- The lower of two level members that join the posts of a handling machine and carry a guide rail each.
- Posts: inner faces 2,400 mm apart, each face 200 mm deep. The front of the beam must be flush with the front of the posts.
- A rail seat, 60 mm wide and 12 mm thick, is welded along the middle of the front face.
- A carriage runs along the rail. It pushes the beam backward with 3.5 kN and may load it with 2.4 kN downward, anywhere along the way.
- Under either load the rail may bow 0.6 mm at most.
- The posts have 11 mm vent holes at the beam's centreline.
- 40 a year.

Stiffness decides this part. I take 200 x 100 x 8 tube in S235 and lay it with the 200 mm side level, in the direction of the larger push. It then matches the posts' depth, and both its faces lie flush with theirs.

Taken as simply supported, it bows 3,500 x 2,400³ / (48 x 210,000 x 21.6 million) = 0.22 mm backward. Downward, 2.4 kN gives about 0.45 mm. Welded ends make both smaller. A 100 x 100 x 8 tube would bow more than 1 mm backward.

Between its rounded corners the front face is flat for 68 mm, so the 60 mm seat lies fully on it, with 4 mm above and below for its welds. The tube is sawn square to 2,400 mm and has no holes of its own, since the posts vent it.

The model, in OpenSCAD:

```openscad
// Lower beam.

$fn = 96;

eps = 0.01;

post_x = 1250;

// Frame tube
tube_w = 200;
tube_h = 100;
tube_wall = 8;
tube_r = 16;

beam_l = 2 * post_x - tube_h;

module rounded_rectangle(w, h, r) {
    offset(r = r)
        square([w - 2 * r, h - 2 * r], center = true);
}

module tube_section(w, h, wall, r) {
    difference() {
        rounded_rectangle(w, h, r);
        rounded_rectangle(w - 2 * wall, h - 2 * wall, r - wall);
    }
}

rotate([90, 0, 90])
    linear_extrude(height = beam_l, center = true)
        tube_section(tube_w, tube_h, tube_wall, tube_r);
```
